Wanted: the left wall of a plasma cleaner's lift-off cover, 150 a year, for use in a laboratory. Positions (y,z) are mm back from the front panel's outer face and up from the bench; x is from the cabinet's middle.

The frame's side lies at x −176.1 and its lower edge at z 10.5. The cover is lowered over it, and both are coated 0.08 thick.
Front panel: M4 threads in its side flange at y 9, z 38/161/284/407.
Rear panel, outer face y 366.1: M4 threads at x −167, z 38/212/386, entered from behind.
Cover's top: a 1.5 sheet ending at x −176.5, upper face z 424. Its lips hang 17 deep, with outer faces at y −1.9 and 368 and bends of outside radius 3.
Stop button: (60,385), neck 16, with a key 1.5 wide reaching 9.6 above its axis. It is pressed with about 20 N.
Earth stud, M4: (60,340). Cable anchor, M4: (120,339).

The wall has to slide down over the frame, close the end of the cover's top and hold the stop button. I use 1.5 mm DC01, laser cut with a single fold, then welded to the top and powder coated.

- **Fit:** its inner face stands 0.4 mm off the frame. Two coats use 0.16 mm of that. The screw holes are 5.5 mm for M4, to take up the rest of the scatter.
- **Rear edge:** an 18 mm flange turns in behind the rear panel and takes three screws. It ends at z 406, 1 mm below the top's lip.
- **Front edge:** it stays flat and ends flush with the panel, as the screws there go in from the side.
- **Upper corners:** the outline steps forward 1.9 mm to cover the end of the front lip, and is rounded 3 mm like the lips' bends, so the welds can be ground flush.
- **Stop button:** the 16.2 mm hole has a keyway, so twisting the button to release it can't turn its body.
- **Earth stud:** its thread and a 10 mm disc of the inner face round it are masked before coating, so that the earth's toothed washer, 8 mm across, stands on bare steel.

The part in OpenSCAD (millimetres):

```openscad
// Left side.

$fn = 96;

WIDTH = 356;
DEPTH = 368;
TOP = 424;
SHEET = 1.5;  // every bend has an inside radius of one thickness
FOOT_H = 12;
BOTTOM = FOOT_H - SHEET;
COVER_PLAY = 0.4;  // on each side of the chassis, for two coats of 0.08 and the bends' scatter
COVER_HOLE = 5.5;
LIP_Y = -SHEET - COVER_PLAY;
LIP = 17;
COVER_FLANGE = 18;
SIDE_SCREW_Y = 9;
SIDE_SCREW_Z = [for (k = [0:3]) 38 + 123 * k];
REAR_SCREWS = [for (z = [38, 212, 386]) [-167, z]];
STOP_HOLE = 16.2;
STUD_HOLE = 4;
STOP_AT = [60, 385];  // on the left side, in the operator's reach
STOP_KEYWAY = [1.7, 9.8];  // the keyway of IEC 60947-5-1 D16: wide, from the middle
COVER_EARTH = [60, 340];
CLIP_REACH = 11;
COVER_ANCHOR = [120, 350];
eps = 0.01;

function arc(centre, r, from, to, steps = 24) =
    [for (i = [0:steps]) let (a = from + (to - from) * i / steps) centre + r * [cos(a), sin(a)]];

// Bend and leg of a square flange on the +x side of a sheet that lies from z = 0 to t. outside: where its
// outer face lies; it runs from start to end; height: over the outside, upward.
module fold(outside, start, end, height, t = SHEET) {
    bend = [outside - 2 * t, 2 * t];
    translate([0, end, 0])
        rotate([90, 0, 0])
            linear_extrude(end - start)
                polygon(concat(
                    [[bend.x - t, 0]],
                    arc(bend, 2 * t, -90, 0),
                    [[outside, height], [outside - t, height]],
                    arc(bend, t, 0, -90),
                    [[bend.x - t, t]]
                ));
}

// Its outer face lies on z = 0; x runs back from the front panel and y is the height over the bench.
module cover_side() {
    flat_end = DEPTH - 2 * SHEET;
    r = 2 * SHEET;
    difference() {
        union() {  // welded to the top: a U this deep strikes the brake's ram
            linear_extrude(SHEET)
                difference() {
                    polygon(concat(
                        [[0, BOTTOM], [flat_end, BOTTOM], [flat_end, TOP - LIP + 1], [DEPTH, TOP - LIP + 1]],
                        arc([DEPTH - r, TOP - r], r, 0, 90),
                        arc([LIP_Y + r, TOP - r], r, 90, 180),
                        [[LIP_Y, TOP - LIP], [0, TOP - LIP]]
                    ));
                    for (z = SIDE_SCREW_Z)
                        translate([SIDE_SCREW_Y, z])
                            circle(d = COVER_HOLE);
                }
            fold(DEPTH, BOTTOM, TOP - LIP - 1, COVER_FLANGE);
        }
        for (s = REAR_SCREWS)
            translate([DEPTH + eps, s[1], WIDTH / 2 + s[0]])
                rotate([0, -90, 0])
                    cylinder(d = COVER_HOLE, h = SHEET + 2 * eps);
    }
}

difference() {
    cover_side();
    translate([0, 0, -eps])
        linear_extrude(SHEET + 2 * eps) {
            for (p = [COVER_EARTH, COVER_ANCHOR - [0, CLIP_REACH]])
                translate(p)
                    circle(d = STUD_HOLE);
            translate(STOP_AT) {
                circle(d = STOP_HOLE);
                translate([-STOP_KEYWAY.x / 2, 0])
                    square(STOP_KEYWAY);
            }
        }
}
```
